- A hand screw that pins a ham's shank against two fixed spikes inside a turning head.
- Datum: the head's axis; heights run along the screw, outward.
- Nut: bronze, M8 x 1.25, from 39.5 to 48.5 mm.
- Spike points: 23 mm below the axis and 13 mm to either side. Shanks are 30 to 50 mm thick; the hooves, up to 50 mm, must pass first.
- A paddle on the neighbouring ring reaches up to 73 mm, with its middle 29 mm to one side of the screw. The tightened screw must travel past it as the head turns.
- A separate grip, 25 mm long with a 5 mm pin 8 mm long, goes on the handle's end.
- Hand force: 60 N on the grip.
- The point enters the meat; the screw is taken out for washing. 1,500 a year.

It enters the meat, so it is 304 stainless. Screw and handle are one 8 mm rod, threaded and then bent, so there is no joint at the elbow to trap fat.

The thread runs from the point to 62.5 mm. The tip can move from 34 mm above the axis, where a hoof passes, to 14 mm below it, enough to bite into a 30 mm shank. The handle's bend starts 73.5 mm from the tip. Screwed home, that is still 59.5 mm out, and from there the rod climbs at 28 degrees over the paddle. The bend radius is 12 mm, one and a half diameters.

The worst case is a 50 mm shank, when the grip stands 70 mm above the nut. There 60 N makes 4.2 Nm, or about 160 MPa in the thread's core, against 210.

The point is a 5 mm cone with a 0.6 mm land, which is easier to turn than a needle. The other end has a 5 mm hole, 9 mm deep, for the grip's pin.

CAD program (FreeCAD, mm):

```python
"""Shank screw. The origin is its tip, not the head's axis; z runs outward along the screw."""

import math

import FreeCAD as App
import Part
from FreeCAD import Vector

COLLAR_D = 89
LAND_D = 0.6
BEAD_H = 4
SCREW_TIP = -6
SCREW_RESERVE = 8
SCREW_POINT = 5
SCREW_THREAD = COLLAR_D / 2 + BEAD_H + SCREW_RESERVE - SCREW_TIP
ROD_D, ELBOW_UP, ELBOW_ANGLE, ELBOW_R, ELBOW_OUT = 8, SCREW_THREAD + 11, 62, 12, 12
GRIP_HOLE = 5
GRIP_ROOT = 8


def elbow_point(angle):
    """A point on the elbow's centre line, in the XZ plane."""
    a = math.radians(angle)
    return Vector(ELBOW_R * (1 - math.cos(a)), 0, ELBOW_UP + ELBOW_R * math.sin(a))


# straight shank with its point
point = Part.makeCone(LAND_D / 2, ROD_D / 2, SCREW_POINT)
shank = Part.makeCylinder(ROD_D / 2, ELBOW_UP - SCREW_POINT, Vector(0, 0, SCREW_POINT))

# elbow and grip end
section = Part.Face(Part.Wire(Part.makeCircle(ROD_D / 2, Vector(0, 0, ELBOW_UP))))
elbow = section.revolve(Vector(ELBOW_R, 0, ELBOW_UP), Vector(0, 1, 0), ELBOW_ANGLE)

grip_dir = Vector(math.sin(math.radians(ELBOW_ANGLE)), 0, math.cos(math.radians(ELBOW_ANGLE)))
grip_start = elbow_point(ELBOW_ANGLE)
grip_end = grip_start + grip_dir * ELBOW_OUT
grip = Part.makeCylinder(ROD_D / 2, ELBOW_OUT, grip_start, grip_dir)
hole = Part.makeCylinder(GRIP_HOLE / 2, GRIP_ROOT + 1, grip_end, grip_dir * -1)

screw = point.multiFuse([shank, elbow, grip]).removeSplitter().cut(hole)

result = screw
Part.show(result)
```
